Each lift propeller of a drone is pressed on its motor by this part. The carbon hub is 26 mm across and 6 mm thick, a 4 mm motor shaft stands 2 mm out of it at the centre, and two M3 × 12 cap screws, 12 mm apart about the shaft, go through into the motor. The drive's peak torque is 1.4 N m, thrust presses the hub toward the motor, the propeller comes off in the field on wet grass, and 600 are needed a year.

Thrust already seats the propeller, so the clamp only has to spread the screws' pull. Two bare M3 heads would press on about 32 mm² of carbon. Through a 2 mm disc the pull of each 5.5 mm head widens at about 30° to the screw's axis, to a circle of 7.8 mm, so the two press on about 80 mm², two and a half times as much. The rest of the disc's 316 mm² carries little. At 21 mm across, the disc holds both circles and still lies inside the hub's edge.

It is 2 mm thick, so the shaft ends flush with its face and the screws keep 4 mm of thread in the motor. The 4.2 mm centre hole places it on the shaft. The screw holes are 3.2 mm, and the heads stay 1.75 mm inside the rim.

A flat disc with three holes is quickest by laser, from aluminium 6061-T6. It is deburred, so that no edge cuts the carbon, and black anodised against the weather.

CAD program (CadQuery, mm):

```python
"""Propeller clamp."""

import cadquery as cq

M3_CLEAR = 3.4
LIFT_MOTOR = dict(bell=46, high=33, base=34, stator=40, stack=20, shaft=4, bearing=(9, 4))  # 4020
PROP_PITCH = 12
CLAMP_D = 21
CLAMP_T = 2

clamp = (
    cq.Workplane("XY")
    .circle(CLAMP_D / 2)
    .circle(LIFT_MOTOR["shaft"] / 2 + 0.1)
    .pushPoints([(-PROP_PITCH / 2, 0), (PROP_PITCH / 2, 0)])
    .circle(M3_CLEAR / 2 - 0.1)
    .extrude(CLAMP_T / 2, both=True)
)

result = clamp
```
